- Captive counterpart of the cam that locks a thigh cuff's fore-and-aft slide on an exoskeleton.
- Runs in a groove of an aluminium arm: 18.4 mm wide, 6 mm deep, with a 9 mm slot through its floor along the middle.
- Takes the cam's M8 stud, square to the groove's floor; the stud's tip ends level with the groove's mouth.
- Clamping pull: 5,000 N. With the cam open, the arm slides 50 mm past it.
- Must not turn with the stud, nor stand out of the groove: the patient's thigh is next to it.
- Sweat and cleaning fluids.
- Two per device, 200 a year.

The groove does most of the work. A block 18 mm wide slides in it with 0.2 mm a side and can't turn, so no spanner is needed. At 6 mm thick it fills the depth and lies flush.

I check 6 mm against the pull. Half the thread's cylinder, π × 8 × 6 / 2 = 75 mm², carries 5,000 N at 66 MPa, which 304 bears. On the arm the nut rests on two strips, 4.5 mm wide beside the slot. With 16 mm of length they make 144 mm², so the aluminium sees 35 MPa. A shorter nut would raise that for no gain.

Corners of 2 mm radius help it slide. The outline is a plain plate, so it's laser cut from 6 mm sheet, then drilled and tapped in a jig, tumbled to break its edges and passivated against sweat.

The model, in CadQuery:

```python
"""Cuff nut."""

import cadquery as cq

CUFF_NUT_T = 6
CUFF_NUT_HALF = 9

result = (
    cq.Workplane("XY")
    .rect(2 * CUFF_NUT_HALF, 16)
    .extrude(CUFF_NUT_T)
    .edges("|Z")
    .fillet(2)
    .faces(">Z")
    .workplane()
    .hole(8)
)
```
